Four M5 screws hold a metal anchor under the nylon floor of a prosthetic socket. Their heads are inside the socket, and this part keeps them from pulling through the floor.

- Screws: on a 22 mm radius round the socket's centre, at 20, 160, 235 and 305° from the front towards the inner side. Heads are 9.5 mm across.
- Each screw passes through a steel spacer, 8 mm outside, which ends flush with the floor in an 8.2 mm hole.
- The floor offers a flat annular recess from 31.4 to 56.6 mm in diameter.
- Pull: up to 2.8 kN on the worst screw and 6.2 kN on all four together.
- The part is enclosed once the inner socket is bonded in, and can't be reached again.
- Yearly need: 300.

Without this part each head would overlap the floor by a rim of only 18 mm² round its 8.2 mm hole. At 2.8 kN that is about 155 MPa, far more than nylon bears. A single ring under all four heads rests on about 1,450 mm² of floor, and 6.2 kN then presses with about 4 MPa on average. A 3 mm ring bends too easily to share this evenly: the worst screw's 2.8 kN lands mostly within about 11 mm to each side of it, on 12 x 22 mm less the spacer's hole, or 210 mm². That makes roughly 13 MPa there, which nylon still bears.

I make it 32 mm inside and 56 mm outside, which nearly fills the recess and leaves an equal 3.25 mm of metal on both sides of each hole. The holes are 5.5 mm, for easy passage of the M5 screws.

It is a flat piece with no bends, so it is cut from 3 mm 7075 sheet, then tumbled and anodised. The ring also bridges the spacers, so tightening the screws loads steel and not the plastic.

The model, in build123d:

```python
"""Anchor ring."""

from collections import namedtuple
from build123d import *

Bore = namedtuple("Bore", "at along d depth pitch", defaults=(0,))
UP = Vector(0, 0, 1)
DOWN = Vector(0, 0, -1)
ANCHOR_TOP = 13
ANCHOR_HOLES = [Bore(Vector(22, 0, ANCHOR_TOP).rotate(Axis.Z, a), DOWN, 5, 13, 0.8) for a in (20, 160, 235, 305)]
ANCHOR_RING = (32, 56)
ANCHOR_RING_T = 3


def outline(points, plane=Plane.XY, radius=0):
    """A face with these corners on the plane."""
    face = Face(Wire.make_polygon([Vector(*p) for p in points]))
    face = face.fillet_2d(radius, face.vertices()) if radius else face
    return plane.location * (face if face.normal_at().Z > 0 else -face)


def peg(d, at, along, length):
    return Solid.make_cylinder(d / 2, length, Plane(Vector(at), z_dir=along))


def drill(*bores):
    for at, along, d, depth, pitch in bores:
        add(peg(d, at, along, depth), mode=Mode.SUBTRACT)
        if pitch:
            add(peg(d - pitch, at, along, depth + 3 * pitch), mode=Mode.SUBTRACT)


def turned(outside, inside=()):
    """Revolves a section given as its outside and its bore, both as r, z from the bottom up."""
    inside = inside or [(0, outside[0][1]), (0, outside[-1][1])]
    revolve(outline([*outside, *reversed(inside)], Plane.XZ), Axis.Z)


def sleeve(bore, d, length):
    with BuildPart() as part:
        turned([(d / 2, 0), (d / 2, length)], [(bore / 2, 0), (bore / 2, length)])
    return part.part


with BuildPart() as part:
    add(sleeve(*ANCHOR_RING, ANCHOR_RING_T))
    drill(*(Bore((hole.at.X, hole.at.Y, 0), UP, 5.5, ANCHOR_RING_T) for hole in ANCHOR_HOLES))

result = part.part
```
